A welding robot turns on its base through a hollow reducer. A motor beside the axis drives the reducer's input sleeve, and this gear sits on that sleeve.

Heights are from the sleeve's flange face.
- Sleeve: flange 96 mm across; spigot 69.98 mm, 6 mm high; six M5 threads, 8 mm deep, on an 84 mm circle.
- Pinion: module 1.5, 28 teeth, 20° pressure angle, 90 mm from the sleeve's axis. Its teeth stand from 0 to 16 mm.
- Room: 148 mm across, with a fixed ceiling at 18 mm. A 60 mm cable tube passes through the middle.
- Peak torque 37.5 N m, reversing, at up to 1,200 rpm, in grease.
- The robot has to position precisely, so the mesh must run true with little play.
- 400 a year.

The centre distance fixes the teeth: 2 × 90 / 1.5 − 28 = 92. The pitch diameter is 138 mm and the outside 141, which leaves 3.5 mm all round.

Peak torque puts 37.5 / 0.069 = 543 N on the teeth. They are 14 mm wide, in heat-treated 42CrMo4, and are hardened after hobbing because they reverse all day. Each tooth is thinned by 0.06 mm for play.

The bore locates the gear, so it is ground to 70 mm after hardening. A 0.5 mm chamfer leads it onto the spigot.

Six M5 screws carry the torque by clamping. Their heads lie in counterbores 10 mm wide and 5 mm deep, flush with the top, so the gear keeps 4 mm from the ceiling. The 9 mm left under each head lets a 16 mm screw reach 7 mm into the 8 mm thread.

CAD program (FreeCAD, mm):

```python
"""Centre gear."""

import math
import FreeCAD as App
import Part
from FreeCAD import Vector

CLEAR = {3: 3.4, 4: 4.5, 5: 5.5, 6: 6.6, 8: 9, 10: 11, 16: 18}


def circle(pcd, count):
    """Spots on a bolt circle, evenly spaced."""
    angles = [math.radians(360 * k / count) for k in range(count)]
    return [(pcd / 2 * math.cos(a), pcd / 2 * math.sin(a)) for a in angles]


def gear_face(module, teeth, backlash):
    """Involute teeth of 20 degrees, one of them centred on x."""
    pitch = module * teeth / 2
    base, root, tip = pitch * math.cos(math.radians(20)), pitch - 1.25 * module, pitch + module

    def involute(r):
        a = math.acos(base / r)
        return math.tan(a) - a

    def half(r):
        return (math.pi * module / 2 - backlash) / (2 * pitch) + involute(pitch) - involute(r)

    def polar(r, a):
        return Vector(r * math.cos(a), r * math.sin(a), 0)

    def flank(middle, side):
        curve = Part.BSplineCurve()
        curve.interpolate([polar(r, middle + side * half(r)) for r in radii])
        return curve.toShape()

    radii = [root + (tip - root) * t for t in (0, 0.15, 0.4, 0.7, 1)]
    edges, step = [], 2 * math.pi / teeth
    for middle in (k * step for k in range(teeth)):
        edges.append(flank(middle, -1))
        edges.append(Part.Arc(*(polar(tip, middle + side * half(tip)) for side in (-1, 0, 1))).toShape())
        edges.append(flank(middle, 1))
        edges.append(Part.Arc(*(polar(root, middle + a) for a in (half(root), step / 2, step - half(root)))).toShape())
    return Part.Face(Part.Wire(edges))


J1_MODULE = 1.5
CENTRE_TEETH = 92
BACKLASH = 0.06
GEAR_FACE = 14
CENTRE_GEAR_WEB = 9

gear = gear_face(J1_MODULE, CENTRE_TEETH, BACKLASH).extrude(Vector(0, 0, GEAR_FACE))

# bore, chamfered at the bottom
gear = gear.cut(Part.makeCylinder(35, GEAR_FACE))
gear = gear.cut(Part.makeCone(35.5, 35, 0.5))

# screw holes, with seats for the heads
for x, y in circle(84, 6):
    gear = gear.cut(Part.makeCylinder(10 / 2, GEAR_FACE - CENTRE_GEAR_WEB, Vector(x, y, CENTRE_GEAR_WEB)))
    gear = gear.cut(Part.makeCylinder(CLEAR[5] / 2, CENTRE_GEAR_WEB, Vector(x, y, 0)))

result = gear
Part.show(result)
```
